Six 6 mm balls lock a gripper to a robot's wrist by pressing inward on this part, which must be drawn home as they do. Depths run from its back face toward the wrist, and angles anticlockwise as seen from the back.

The back sits on an aluminium housing with a 20.9 mm post, four M3 threads on a 40 mm circle, at 45 degrees and every 90, and a 3 mm dowel at (20, 0). The part enters a 54.1 mm bore. Locked, the ball centres lie at depth 4.5 and radius 28.7, at 27 degrees and every 60 from there.

A fixed 4 mm radial pin at 105 degrees, depth 6.5, reaches in to radius 24.8 and sets the angle. Keep clear of 10 mm bolt heads below depth 8.5, in line with the threads, and of 5 mm screw heads on a 42 mm circle, at -18 degrees and every 90, which reach depth 0.5.

Worst pull: 200 N, 61 mm off the axis. Changed by hand, often slightly tilted. 300 a year.

Each ball touches almost at a point, so the part is 420 stainless, hardened through to 55 HRC. It is turned, then dimpled in an indexing jig, and its fits are ground after hardening. The screw threads stay in the housing.

The dimples are 118 degree drill points, centred 0.4 mm nearer the back than the balls. Each ball therefore bears on the flank toward the wrist and pulls the part home.

A long 54 mm cylinder would jam when tilted. Only a 1.7 mm land has full diameter; ahead of it the nose tapers to 53.7 mm, and behind it the neck falls to 53 mm.

At 9.5 mm high, the part needs 11 mm pockets, 1.5 mm deep, over the bolt heads. Its own M3 heads sink 6 mm in the same places. Four 6.5 mm through holes clear the other screws.

A 4.2 mm groove, chamfered at its mouth, takes the radial pin, so the part enters at one angle only.

The part in CadQuery (millimetres):

```python
"""Lock boss. Hardened right through, so its screws' threads are in the housing.

z = 0 is the end toward the wrist, and the back is at z = 9.5. BOSS_Z and BALL_Z count from a plane 12 mm nearer the wrist.
"""

import math
import cadquery as cq

LEAD_IN = 0.5
M3 = (3, 0.5, 2.5, 3.4)
DOWEL_SLIP = 3.1
WRIST_PCD = 40
BOSS_D = 54
BOSS_Z = 12
BOSS_H = 9.5
POST_D = 21
BOSS_NOSE_D, BOSS_EDGE, BOSS_LAND, BOSS_NECK_D, BOSS_NECK_Z = 53.7, 0.3, (1.5, 3.2), 53, 6  # a land too short to jam when tilted
BOSS_PIN = (WRIST_PCD / 2, 0)
BALL_D, BALLS, BALL_Z, BALL_R, BALL_TURN = 6, 6, 17, 28.7, 27
DIMPLE_D, DIMPLE_ANGLE, DIMPLE_DRAW = 6.8, 118, 0.4  # the dimples lie beyond the balls, which so draw the tool onto its seat
KEY_D = 4
KEY_L = 6
KEY_R = 24.8
KEY_TURN = 105
KEY_PLAY = 0.1
KEY_LEAD = 0.8
KEY_DEPTH = 5.5
GUIDE_R = 21
GUIDE_TURN = -18
GUIDE_HOLE_D = 6.5
HEAD_POCKET_D, HEAD_POCKET_DEPTH, BOSS_SINK_DEPTH = 11, 1.5, 6
BOLT_SINK_D = 6


def slope(degrees):
    return math.tan(math.radians(degrees))


DIMPLE_Z = BALL_Z + DIMPLE_DRAW - BOSS_Z
DIMPLE_R = BALL_R - BALL_D / 2 / math.sin(math.radians(DIMPLE_ANGLE / 2)) + (DIMPLE_D / 2 - DIMPLE_DRAW) / slope(DIMPLE_ANGLE / 2)  # the cone's wide end


def boss_rim():
    """From the leading end back: the nose that lifts the balls, the land that centres the tool, and the neck."""
    return [(BOSS_NOSE_D / 2, BOSS_EDGE), *((BOSS_D / 2, z) for z in BOSS_LAND), (BOSS_NECK_D / 2, BOSS_NECK_Z), (BOSS_NECK_D / 2, BOSS_H)]


def key_groove(more=0.0):
    """The groove for the clocking pin."""
    width = KEY_D + 2 * (KEY_PLAY + more)
    return (
        cq.Workplane("XY")
        .transformed(rotate=(0, 0, KEY_TURN))
        .center(KEY_R + KEY_L / 2, 0)
        .slot2D(KEY_L + width, width)
    )


bore = POST_D / 2
boss = (
    cq.Workplane("XZ")
    .polyline([(bore, 0), (BOSS_NOSE_D / 2 - BOSS_EDGE, 0), *boss_rim(), (bore + LEAD_IN, BOSS_H), (bore, BOSS_H - LEAD_IN)])
    .close()
    .revolve(360, (0, 0), (0, 1))
)

# The dimples are drill points; the balls bear on their leading flanks
dimple = (
    cq.Workplane("XZ")
    .polyline([
        (DIMPLE_R + 1, DIMPLE_Z),
        (DIMPLE_R + 1, DIMPLE_Z + DIMPLE_D / 2),
        (DIMPLE_R, DIMPLE_Z + DIMPLE_D / 2),
        (DIMPLE_R - DIMPLE_D / 2 / slope(DIMPLE_ANGLE / 2), DIMPLE_Z),
    ])
    .close()
    .revolve(360, (0, DIMPLE_Z), (1, DIMPLE_Z))
)
for k in range(BALLS):
    boss = boss.cut(dimple.rotate((0, 0, 0), (0, 0, 1), BALL_TURN + 360 * k / BALLS))

boss = (
    boss.copyWorkplane(cq.Workplane("XY"))
    # Its own screws, and room for the wrist bolts' and guide screws' heads
    .polarArray(WRIST_PCD / 2, 45, 360, 4).circle(M3[3] / 2).cutBlind(BOSS_H)
    .polarArray(WRIST_PCD / 2, 45, 360, 4).circle(BOLT_SINK_D / 2).cutBlind(BOSS_SINK_DEPTH)
    .polarArray(WRIST_PCD / 2, 45, 360, 4).circle(HEAD_POCKET_D / 2).cutBlind(HEAD_POCKET_DEPTH)
    .polarArray(GUIDE_R, GUIDE_TURN, 360, 4).circle(GUIDE_HOLE_D / 2).cutBlind(BOSS_H)
    # A dowel clocks the boss on the housing, and the groove clocks it in the wrist's bore
    .pushPoints([BOSS_PIN]).circle(DOWEL_SLIP / 2).cutBlind(BOSS_H)
    .cut(key_groove().extrude(KEY_DEPTH))
    .cut(key_groove(KEY_LEAD).extrude(KEY_LEAD, taper=45))
)

result = boss
```
